- Steadies a return spring in a valve drive and helps hold it captive when the drive is opened. Twelve per drive, 36,000 a year.
- Datum: floor of the piston's pocket, which is 23.5 mm across and 3 mm deep.
- Spring: 17.6 mm inside, 23.2 mm outside, 89 mm long when free, with the next spring 0.8 mm away. It pushes with 168 N shut and up to 323 N open.
- A sleeve faces this part from the spring's far end. Its tip lies at 54.5 mm with the valve shut and comes down to 31.3 mm at the furthest open setting.
- A 4 mm rivet hangs from that sleeve. Its 6 mm head faces up at 24.4 mm when shut and moves down with the sleeve.
- With the cap off, the spring may grow by 3.6 mm; the rivet must then hold it, at about 144 N.
- Surroundings: room air, some grease.

At 36,000 a year this is a moulded part, and glass-filled PA6 is stiff enough to hold a loaded spring. It is a cup with a flange at its open end.

- **Tube.** At 17.1 mm it clears the spring by 0.25 mm a side at the foot; the draft widens this to almost 0.8 mm at the tip. The free spring is almost four times as long as it is wide, and a bow of 0.8 mm would bring it against its neighbour. Two that bow towards each other would touch at 0.4 mm each, which the tip doesn't prevent. But between flat seats a spring buckles only if its free length is over about 5.2 mean coil diameters, and this one has 89 / 20.4 = 4.4.
- **Length, 30.5 mm.** It stops 0.8 mm short of the facing sleeve at the furthest open setting.
- **Web.** Its inner face is at 28 mm, 3.6 mm above the rivet's head, which sets how far the spring can grow. At 2.5 mm thick it sees 144 / (π × 6 × 2.5) = 3 MPa in shear. The 4.4 mm hole lets the rivet slide.
- **Flange.** It is 22.6 x 1.5 mm and lies flat in the pocket, which backs it against the spring's 323 N.
- **Moulding.** The 1.8 mm wall is even, with 1° of draft inside and out.

The part in OpenSCAD (millimetres):

```openscad
// Spring guide.

$fn = 96;

// each spring is captive on two sleeves and a rivet
SLEEVE_D = 17.1;
SLEEVE_WALL = 1.8;
SLEEVE_FLANGE = [22.6, 1.5];  // diameter, thickness
SLEEVE_WEB = 2.5;
GUIDE_L = 30.5;
RIVET_D = 4;
length = GUIDE_L;
hole = RIVET_D + 0.4;

flange = SLEEVE_FLANGE[0];
thick = SLEEVE_FLANGE[1];
r = SLEEVE_D / 2;
hollow = length - SLEEVE_WEB;
tip = r - length * tan(1);

function unit(v) = v / norm(v);

// Arc that rounds the corner p between its neighbours a and b
function fillet(a, p, b, radius) =
    let (
        u = unit(a - p),
        v = unit(b - p),
        half = acos(u * v) / 2,
        centre = p + unit(u + v) * radius / sin(half),
        from = p + u * radius / tan(half) - centre,
        start = atan2(from[1], from[0]),
        sweep = sign(cross(v, u)) * (180 - 2 * half),
        steps = ceil($fn / 4)
    )
    [for (i = [0 : steps])
        let (angle = start + sweep * i / steps)
        centre + radius * [cos(angle), sin(angle)]];

module section() {
    inner_foot = [r - SLEEVE_WALL, 0];
    flange_top = [flange / 2, thick];
    root = [r, thick];
    shoulder = [tip, length];
    hole_top = [hole / 2, length];
    hole_bottom = [hole / 2, hollow];
    inner_top = [tip - SLEEVE_WALL, hollow];

    polygon(concat(
        [inner_foot, [flange / 2, 0], flange_top],
        fillet(flange_top, root, shoulder, 0.3),
        fillet(root, shoulder, hole_top, 1.5),
        [hole_top, hole_bottom],
        fillet(hole_bottom, inner_top, inner_foot, 0.8)
    ));
}

rotate_extrude() section();
```
